Four rods guide the two sliding ends of a spring-loaded phone clamp, so we use 400,000 a year. Each rod leaves the frame with its end, carries a compression spring inside the frame and limits the travel to 20 mm.

Measure from the seam where the shut end meets the frame. On the end's side is a blind hole, Ø1.94 and 7 mm deep. On the frame's side the bore is Ø2.2 for 2.5 mm, then Ø3.16, widening to Ø3.52 at 23.0 mm, then Ø4.1 or more to the open far side at 44.4 mm. The spring is 3 mm outside, of 0.35 mm wire. It sits against the 2.5 mm wall and pushes the rod inward with up to 6.2 N.

The jaw's leverage bends each rod with about 95 N mm. The rod runs in grease, must not rust in a damp bag, and must stay fixed in its end.

The step at 23.0 mm is the natural stop. A head that meets it after 20 mm of travel must have its inner face 43.0 mm from the seam when shut; with 7 mm in the end, the shank is 50 mm long.

The shank is Ø2. That gives 0.2 mm of play in the frame, 0.3 mm inside the spring, and a press of 0.06 mm in the end. The head is Ø4 and 1 mm thick. It runs in the Ø4.1 bore, carries the spring and catches the step by 0.24 mm all round. Shut, it stays 0.4 mm inside the frame.

Bending gives 95 / 0.785 = 121 MPa, which hardened bolt steel takes easily. Cold heading forms the head from wire without waste, which suits 400,000 a year. The rods are then hardened and plated against rust. The tip is chamfered to enter its hole.

The part in FreeCAD (millimetres):

```python
"""Guide rod. z = 0 is the head's inner face, 43 mm from the seam when shut; z runs toward the tip in the end."""

import FreeCAD as App
import Part
from FreeCAD import Vector

PLAY = 0.2
FRAME_L = 44.4
ROD_D = 2
ROD_HEAD_D = 4
ROD_HEAD_T = 1
ROD_GRIP = 7
ROD_L = FRAME_L + ROD_GRIP - ROD_HEAD_T - 2 * PLAY

head = Part.makeCylinder(ROD_HEAD_D / 2, ROD_HEAD_T, Vector(0, 0, -ROD_HEAD_T))
rim = [e for e in head.Edges if abs(e.CenterOfMass.z + ROD_HEAD_T) < 1e-4]
head = head.makeFillet(0.2, rim)

shank = Part.makeCylinder(ROD_D / 2, ROD_L - 0.3)
tip = Part.makeCone(ROD_D / 2, ROD_D / 2 - 0.2, 0.3, Vector(0, 0, ROD_L - 0.3))

rod = head.fuse(shank).fuse(tip).removeSplitter()

result = rod
Part.show(result)
```
